An encoder can be added later to a servo motor through a hole in its end cover. Until then something must close that hole.

- The hole is 25 mm across, in a flat wall 3 mm thick, reachable only from outside.
- A 10 mm shaft end turns behind it at up to 2,000 rpm, on the hole's axis, and stops 5.5 mm under the wall's outer face.
- Coolant splashes and jets reach the outside (IP65).
- A dealer removes it by hand or with a screwdriver and can put it back.
- It stands out no more than 5 mm.
- 3,000 a year.

The part must seal, hold and come out again without screws, so I make it in one soft piece: injection-moulded TPE.

A skirt 25.5 mm across is squeezed by the 25 mm hole, 0.25 mm a side, and makes the seal. Just behind the 3 mm wall, at 3.2 mm, a barb steps out to 26.4 mm and catches. Below it the skirt tapers to 24.2 mm, which leads it into the hole. The same softness lets the barb be stripped from the mould, so the tool needs no slides.

The skirt is 6 mm long and just overlaps the shaft's end, but its inside is over 23 mm wide, so it stays more than 6 mm clear of the 10 mm shaft. The head is 31 mm across, covers the hole's edge by 3 mm, and is domed to 2.2 mm.

The model, in CadQuery:

```python
"""Centre cap."""

import math

import cadquery as cq

PLUG_D, PLUG_H = 31, 2.2
PLUG_HOLE = 25
COVER_WALL = 3
PLUG_SKIRT, PLUG_WALL, PLUG_TIGHT, PLUG_BARB = 6, 0.9, 0.25, 0.7  # the soft skirt is squeezed by the hole, and its barb catches behind it

r, behind = PLUG_HOLE / 2, -COVER_WALL - 0.2
rim = PLUG_D / 2 - 0.1
dome_r = (rim**2 + (PLUG_H - 1) ** 2) / (2 * (PLUG_H - 1))  # level at the centre, 1 high at the rim
dome_mid = (rim / 2, PLUG_H - dome_r + math.sqrt(dome_r**2 - (rim / 2) ** 2))

cap = (
    cq.Workplane("XZ")
    .moveTo(0, PLUG_H)
    .threePointArc(dome_mid, (rim, 1))
    .lineTo(PLUG_D / 2, 0)
    .lineTo(r + PLUG_TIGHT, 0)
    .lineTo(r + PLUG_TIGHT - 0.05, behind)
    .lineTo(r + PLUG_BARB, behind)
    .lineTo(r + PLUG_BARB, behind - 0.5)
    .lineTo(r - 0.4, -PLUG_SKIRT)
    .lineTo(r - PLUG_WALL + 0.2, -PLUG_SKIRT)
    .lineTo(r - PLUG_WALL, 0)
    .lineTo(0, 0.4)
    .close()
    .revolve(360, (0, 0, 0), (0, 1, 0))
)

result = cap
```
